Each leg of a light stand ends in a painted steel channel, 1 mm thick, 22 mm wide and 25 mm deep, whose two back corners have an 8 mm radius; this part covers that end, the datum, and grips the floor. The leg leans 41 to 75 degrees from upright with its open side towards the ground, and presses with up to 45 N on concrete, timber or mud, between -10 and 40 °C. It must push on by hand, without glue, and stay on when pulled out of mud; 150,000 are needed a year.

Rubber gives both the grip on the floor and the grip on the leg. EPDM stands rain, sun and frost, and the simple cup can be compression moulded.

The socket follows the channel's outline but is 0.5 mm smaller all round, so the rubber is stretched and holds on by itself over 23 mm of depth. It closes the channel's open side too, and covers the cut edges. A 0.7 mm bevel at the rim leads the leg in.

A leaning leg stands on the lower edge of the foot, not on its flat end. The sole is therefore 4 mm thick with a 3 mm radius round it. At that edge 3.1 mm of rubber lies between steel and floor at 41 degrees, and still 2.3 mm at 75 degrees. The walls are 2.5 mm before stretching, so thicknesses stay fairly even and the rubber cures evenly.

The model, in FreeCAD:

```python
"""Foot."""

import FreeCAD as App
import Part
from FreeCAD import Vector

LEG_W = 22
LEG_R = 8
LEG_EDGE, LEG_BACK = -4.5, 20.5
FOOT_DEPTH, FOOT_WALL, SOLE_R, FOOT_BEVEL = 23, 2, 3, 0.7
SOLE, FOOT_GRIP = 4, 0.5


def leg_outline(grow, edge):
    """The filled section of a leg, grown all round its back, with its open side at edge."""
    back = LEG_BACK + grow
    side = LEG_W / 2 + grow
    r = LEG_R + grow
    up = Vector(0, 0, 1)
    return Part.Face(
        Part.Wire(
            [
                Part.makeLine(Vector(edge, -side, 0), Vector(back - r, -side, 0)),
                Part.makeCircle(r, Vector(back - r, r - side, 0), up, 270, 360),
                Part.makeLine(Vector(back, r - side, 0), Vector(back, side - r, 0)),
                Part.makeCircle(r, Vector(back - r, side - r, 0), up, 0, 90),
                Part.makeLine(Vector(back - r, side, 0), Vector(edge, side, 0)),
                Part.makeLine(Vector(edge, side, 0), Vector(edge, -side, 0)),
            ]
        )
    )


outside = leg_outline(FOOT_WALL, LEG_EDGE - FOOT_WALL)
outside.translate(Vector(0, 0, -SOLE))

foot = outside.extrude(Vector(0, 0, SOLE + FOOT_DEPTH))
corners = [
    e
    for e in foot.Edges
    if e.BoundBox.XMax < LEG_EDGE - FOOT_WALL + 0.01 and e.BoundBox.ZLength > 1
]
foot = foot.makeFillet(SOLE_R + 0.5, corners)
foot = foot.makeFillet(SOLE_R, [e for e in foot.Edges if e.BoundBox.ZMax < -SOLE + 0.01])

pocket = leg_outline(-FOOT_GRIP, LEG_EDGE + FOOT_GRIP).extrude(Vector(0, 0, FOOT_DEPTH))
foot = foot.cut(pocket)
rim = [e for e in foot.Edges if e.BoundBox.ZMin > FOOT_DEPTH - 0.01]
foot = foot.makeChamfer(FOOT_BEVEL, rim)  # the rim's inner bevel leads the leg in

result = foot
Part.show(result)
```
